A fence door has a mesh filling of 3 mm wires at 38 mm pitch, and its lower field feels slack when someone leans on it. Design a flat surround that stiffens this field and can be joined to the wires. Seen from the front, the door's tubes leave a field 520 mm wide and 495 mm high; measured from the field's lower left corner, the surround must stay inside it and show an even gap. It lies against the mesh, and the view through the middle should stay open. Hands touch it daily. Two such fields go with every machine, which means 120 a year.

A flat ring of 2 mm DC01 sheet does this without any folding. It measures 508 × 483 mm, which leaves an even 6 mm to the tubes all round.

The border is 60 mm wide. With wires every 38 mm, at least one lies under each side wherever the mesh happens to lie, so there is always something to weld to. The opening is then 388 × 363 mm, and the ring weighs about 1.6 kg, little for a door's hinges.

Corners have a 3 mm radius inside and out, because people handle the door. A laser cuts both outlines in one setting. It leaves the edges square and sharp, and the corner radii don't change that: a hand that slides along the border could be cut. All edges are therefore deburred and rounded to 0.5 mm on both faces, before the ring is welded to the mesh and painted.

CAD program (CadQuery, mm):

```python
"""Lower frame.

The origin is the middle of the ring, 260 to the right of the field's lower left corner and 247.5 above it; y points up, and the face at z = 0 lies on the mesh.
"""

import cadquery as cq

SHEET_T = 2
POST = (60, 60, 2)
POST_TOP = 1670
PANEL_TUBE = (30, 30, 1.5, 4)
PANEL_BOTTOM = 290
BAY = 640
MID_RAIL_Z = 830
HATCH_BORDER, HATCH_GAP = 60, 6  # each half of a door has a flat inner frame
EDGE_R = 0.5  # hands slide along the border; rounded after cutting, before welding and paint
STILE_Z, PANEL_H = PANEL_BOTTOM + PANEL_TUBE[0], POST_TOP - PANEL_BOTTOM
STILE_L = PANEL_H - 2 * PANEL_TUBE[0]
HATCH_ZS = ((STILE_Z, MID_RAIL_Z - PANEL_TUBE[0] / 2), (MID_RAIL_Z + PANEL_TUBE[0] / 2, STILE_Z + STILE_L))
HATCH_W = BAY - POST[0] - 2 * (PANEL_TUBE[0] + HATCH_GAP)


def make_hatch_frame(z0, z1):
    h = z1 - z0 - 2 * HATCH_GAP
    opening = (
        cq.Workplane("XY")
        .rect(HATCH_W - 2 * HATCH_BORDER, h - 2 * HATCH_BORDER)
        .extrude(SHEET_T)
        .edges("|Z")
        .fillet(3)
    )
    return (
        cq.Workplane("XY")
        .rect(HATCH_W, h)
        .extrude(SHEET_T)
        .edges("|Z")
        .fillet(3)
        .cut(opening)
        .faces("<Z or >Z")
        .edges()
        .fillet(EDGE_R)  # all edges of both faces
    )


result = make_hatch_frame(*HATCH_ZS[0])
```
